At the tail of a racing quadcopter, one part holds a satellite receiver and two whip antennas; 2,000 a year. From the craft's centre at ground level (y aft, z up), two 5 mm posts stand at (±10.5, 81.5) between plates at z = 16.5 and 40. The upper plate, 2.5 mm thick, ends at y = 86; the battery's rear face is at y = 85, above z = 44.5. A video transmitter ends at y = 77, and the rear propellers sweep to 24.9 mm from the centre plane. The receiver is 22 x 22 x 3.5 mm with a 20 mm square antenna on top that must face the sky; it weighs 12 g, presses with 1 N at full thrust, and its 2.4 mm lead comes from between the plates. Each whip has a 3.1 mm ferrule and a 3.8 mm collar, and should point aft, spread from the other. Their leads run forward between the plates: the video whip's is 1.4 mm thick and ends in an MMCX plug, the radio whip's is 1.1 mm and ends in a U.FL plug. Crashes are frequent.

Antennas at the tail get knocked, so the mount is soft: TPU, moulded in one piece. Two sleeves with 5.1 mm bores slide over the posts, and the plates trap them top and bottom, so it needs no screws. A 3 mm bulkhead joins them, notched for the receiver's lead.

Two struts rise behind the upper plate to a 26 mm square tray at y = 101, clear of plate, battery and propellers. Gussets 3 mm thick stiffen them against the receiver's 1 N. The tray's pocket is 21.8 mm wide and grips the 22 mm receiver; two barbs reach 0.7 mm over its edge. Windows in the floor let the mould form the barbs' undersides, and a port passes the lead.

The whips' sockets run through the struts, 15° outwards and 12° upwards. At that slant they would need side cores, so they are drilled after moulding: 2.9 mm to squeeze the ferrule, with a 4 mm seat where the collar stops. The video whip can't go in with its plug on: even a straight MMCX plug is about 3.6 mm across, 0.7 mm more than the bore. So that whip is bought with a bare lead, and its plug is crimped on once the lead is through the socket, before the mount goes over the posts. A spare video whip, after a crash, needs the same crimping.

The model, in build123d:

```python
"""Tail mount. Each socket has a bore for the ferrule and a seat for its collar"""

import math
from build123d import *

ARM_Z, ARM_T, PLATE_T, TOP_Z = 9, 5, 2.5, 40
MAIN_Z = ARM_Z + ARM_T
DECK_Z = MAIN_Z + PLATE_T
TAIL_POST = (10.5, 81.5)
TAIL_END = 86
STANDOFF_D = 5
SHORT_STANDOFF = TOP_Z - DECK_Z
DRAFT = 1
SLEEVE_D, SLEEVE_PLAY, BULKHEAD_T = 7.9, 0.1, 3
TRAY_Y, TRAY_W, TRAY_Z, TRAY_H, TRAY_FLOOR, TRAY_GRIP = 101, 26, 48, 7, 1.5, 0.2
STRUT_T, STRUT_FRONT, STRUT_BACK = 5.8, 84, 94.6  # two struts rise from the antennas' sockets to the tray
STRUT_EDGE = [(STRUT_FRONT, TOP_Z), (TAIL_END + 1, TOP_Z), (TRAY_Y - TRAY_W / 2, TRAY_Z), (STRUT_BACK + 0.6, TRAY_Z), (STRUT_BACK, DECK_Z), (STRUT_FRONT, DECK_Z)]
GUSSET_X, GUSSET_T, GUSSET_EDGE = 7.8, 3, [(STRUT_BACK - 1, TRAY_Z), (112, TRAY_Z), (STRUT_BACK - 1, 28)]  # behind each strut
GPS_NOTCH, GPS_PORT, GPS_PORT_Y = (6, 4), (9, 5), 100  # ways of the satellite lead
BARB_W, BARB_OVER, BARB_WINDOW = 4.4, 0.7, (5.4, 2.2)  # two barbs over the satellite module's edge
GPS_W = 22
GPS_T = 3.5
ANTENNA_AT, ANTENNA_YAW, ANTENNA_RISE = (5.5, 86, 20.5), 15, 12  # the video antenna; the radio's mirrors it
ANTENNA = [(3.1, -4, 8), (3.8, 8, 9.5), (2, 9.5, 31), (3.6, 31, 46)]  # ferrule, collar, stalk, radiator: diameter, from, to
ANTENNA_BORE, ANTENNA_SEAT, SEAT_DEPTH = 2.9, 4, 2  # a closed socket squeezes the ferrule, and the collar stops in its mouth
# The video antenna is bought with a bare lead: its MMCX plug is too wide for the bore, and is crimped on once the lead is through
UP = (Align.CENTER, Align.CENTER, Align.MIN)


def polar(r, degrees, across=0):
    """The point r out along a heading, and across to its left."""
    c, s = math.cos(math.radians(degrees)), math.sin(math.radians(degrees))
    return r * c - across * s, r * s + across * c


def pair(x, y):
    return [(x, y), (-x, y)]


def antenna_plane(side):
    """z runs out along the whip, from the tail end of the plates."""
    x, y = polar(math.cos(math.radians(ANTENNA_RISE)), 90 - side * ANTENNA_YAW)
    return Plane((side * ANTENNA_AT[0], *ANTENNA_AT[1:]), x_dir=(-y, x, 0), z_dir=(x, y, math.sin(math.radians(ANTENNA_RISE))))


def tail_gussets():
    with BuildPart(mode=Mode.PRIVATE) as gussets:
        with BuildSketch(Plane.XY.offset(TRAY_Z)):
            with Locations(*pair(GUSSET_X, TRAY_Y)):
                Rectangle(GUSSET_T, 2 * TRAY_W)
        extrude(amount=-TRAY_W, taper=DRAFT / 2)
        with BuildSketch(Plane.YZ):
            Polygon(*GUSSET_EDGE, align=None)
        extrude(amount=TRAY_W, both=True, mode=Mode.INTERSECT)
    return gussets.part


def tail_strut(side):
    """Round an antenna's socket, and up to the tray"""
    half, high = STRUT_T / 2, TRAY_Z
    top = half + high * math.tan(math.radians(0.6 * DRAFT))
    with BuildPart(mode=Mode.PRIVATE) as strut:
        with BuildSketch(antenna_plane(side)):
            with BuildLine():
                flanks = Polyline((half, 0), (top, high), (-top, high), (-half, 0))
                ThreePointArc(flanks @ 1, (0, -half), flanks @ 0)
            make_face()
        extrude(amount=TRAY_W, both=True)
        with BuildSketch(Plane.YZ):
            Polygon(*STRUT_EDGE, align=None)
        extrude(amount=TRAY_W, both=True, mode=Mode.INTERSECT)
    return strut.part


def make_tail_moulding():
    with BuildPart() as mount:
        with BuildSketch(Plane.XY.offset(TOP_Z)):
            with Locations(*pair(*TAIL_POST)):
                Circle(SLEEVE_D / 2)
            with Locations((0, TAIL_END - BULKHEAD_T / 2 - 0.3)):
                Rectangle(2 * TAIL_POST[0] - 1, BULKHEAD_T)
        extrude(amount=-SHORT_STANDOFF, taper=0.6 * DRAFT)
        add([tail_gussets(), tail_strut(1), tail_strut(-1)])
        with BuildSketch(Plane.XY.offset(TRAY_Z)):
            with Locations((0, TRAY_Y)):
                Rectangle(TRAY_W, TRAY_W)
        extrude(amount=TRAY_H, taper=DRAFT)
        with BuildSketch(Plane.XY.offset(TRAY_Z + TRAY_FLOOR)):
            with Locations((0, TRAY_Y)):
                RectangleRounded(GPS_W - TRAY_GRIP, GPS_W - TRAY_GRIP, 1)
        extrude(amount=TRAY_H, taper=-0.6 * DRAFT, mode=Mode.SUBTRACT)
        with BuildSketch(Plane.XY.offset(TRAY_Z)):
            with Locations((0, GPS_PORT_Y)):
                RectangleRounded(*GPS_PORT, 1)
        extrude(amount=TRAY_FLOOR, mode=Mode.SUBTRACT)
        add(gps_notch(), mode=Mode.SUBTRACT)
        with BuildSketch(Plane.YZ.shift_origin((0, TRAY_Y, BARB_Z))):
            wall, tip = GPS_W / 2 + 0.5, GPS_W / 2 - BARB_OVER
            Polygon((tip, 0), (wall, 0), (wall, 1.8), (GPS_W / 2, 1.8), (tip, 0.5), align=None)
            mirror(about=Plane.YZ)
        extrude(amount=BARB_W / 2, both=True)
        add(barb_windows(), mode=Mode.SUBTRACT)
        with Locations(*[(x, y, DECK_Z) for x, y in pair(*TAIL_POST)]):
            Cylinder((STANDOFF_D + SLEEVE_PLAY) / 2, SHORT_STANDOFF, align=UP, mode=Mode.SUBTRACT)
    return mount.part


def gps_notch():
    with BuildPart(mode=Mode.PRIVATE) as notch:
        with BuildSketch(Plane.XY.offset(TOP_Z - GPS_NOTCH[1])):
            with Locations((0, TAIL_END - BULKHEAD_T / 2 - 0.3)):
                Rectangle(GPS_NOTCH[0], BULKHEAD_T + 1)
        extrude(amount=GPS_NOTCH[1], taper=-4)
    return notch.part


def barb_windows():
    """The mould reaches through these to the barbs' undersides."""
    with BuildPart(mode=Mode.PRIVATE) as windows:
        with BuildSketch(Plane.XY.offset(TRAY_Z)):
            with Locations(*[(0, TRAY_Y + side * (GPS_W / 2 + 0.3 - BARB_WINDOW[1] / 2)) for side in (1, -1)]):
                Rectangle(*BARB_WINDOW)
        extrude(amount=BARB_Z - TRAY_Z, taper=3 * DRAFT)
    return windows.part


GPS_Z = TRAY_Z + TRAY_FLOOR
BARB_Z = GPS_Z + GPS_T + 0.1

_, start, seat = ANTENNA[0]
with BuildPart() as mount:
    add(make_tail_moulding())
    with Locations(*[antenna_plane(side).offset(seat + SEAT_DEPTH).location for side in (1, -1)]):
        CounterBoreHole(ANTENNA_BORE / 2, ANTENNA_SEAT / 2, SEAT_DEPTH, SEAT_DEPTH + seat - start + 1)

result = mount.part
```
